A robot's operator screen hangs on an arm of two parallel bars, and this piece is the arm's fixed shoulder on the machine's column. The bars are 16 mm wide and lie 32 mm apart, one above and one below the shoulder, each turning on an M6 screw whose axis stands 16 mm from the column's face; a 5 mm pin in each bar, 22 mm from that axis, reaches 6 mm into the gap and has to end the swing at about 58° to either side of straight out. The column's wall is 5 mm thick, with M5 threads at ±13 mm across and ±8 mm up from the arm's middle. Screen and arm weigh 35 N, up to 250 mm from the column, and 200 machines are built a year.

Nothing here needs more than flat faces and straight holes, so the block is sawn from 25 x 40 mm bar of 6061, 32 mm long to fill the gap between the bars.

Its front face is also the swing stop. It stands 25 − 16 = 9 mm beyond the pivot. A 5 mm pin on a 22 mm radius meets it where cos a = (9 + 2.5) / 22, which is 58.5°. The pin is then 18.8 mm off the middle, and the 40 mm width just keeps it on the face.

The M6 threads are 13 mm deep from top and bottom. Four M5 screws go in from the front, in counterbores that leave 15 mm, so M5 x 20 screws use the column's whole 5 mm wall. The load of 35 × 250 = 8,750 N mm tips the block about its lower edge and pulls each upper screw with about 164 N. The counterbores pass the pivot thread with 5 mm of metal between.

CAD program (build123d, mm):

```python
"""Arm block."""

from build123d import *

PITCH = {3: 0.5, 4: 0.7, 5: 0.8, 6: 1, 8: 1.25}
CLEAR = {3: 3.4, 4: 4.5, 5: 5.5, 6: 6.6, 8: 9}
COUNTERBORE = {3: 6, 4: 8, 5: 9.5, 6: 11}
LEFT = (-1, 0, 0)
BOTH = (-1, 1)
BAR_GAP = 32
ARM_BLOCK = (25, 40)
ARM_PIVOT = 16
ARM_SCREWS = [(s * 13, t * 8) for s in BOTH for t in BOTH]
CUT = Mode.SUBTRACT
UNDER = (Align.CENTER, Align.CENTER, Align.MAX)


def facing(point, way):
    return Plane(Vector(point), z_dir=way).location


def about(size, middle=0):
    return middle - size / 2, middle + size / 2


def block(xs, ys, zs, mode=Mode.ADD):
    with Locations((sum(xs) / 2, sum(ys) / 2, sum(zs) / 2)):
        Box(*(abs(b - a) for a, b in (xs, ys, zs)), mode=mode)


def drilled(points, way, d, depth):
    with Locations(*[facing(p, way) for p in points]):
        Cylinder(d / 2, depth, align=UNDER, mode=CUT)


def tapped(points, way, m, depth, blind=True):
    """A thread at its major diameter; under a blind one the tap drill goes three pitches further."""
    drilled(points, way, m, depth)
    if blind:
        drilled(points, way, m - PITCH[m], depth + 3 * PITCH[m])


def counterbored(points, way, m, depth, grip):
    drilled(points, way, CLEAR[m], depth)
    drilled(points, way, COUNTERBORE[m], depth - grip)


with BuildPart() as part:
    block((-ARM_BLOCK[0], 0), about(ARM_BLOCK[1]), about(BAR_GAP))
    for s in BOTH:
        tapped([(-ARM_PIVOT, 0, s * BAR_GAP / 2)], (0, 0, s), 6, 13)
    counterbored([(-ARM_BLOCK[0], y, z) for y, z in ARM_SCREWS], LEFT, 5, ARM_BLOCK[0], 15)

result = part.part
```
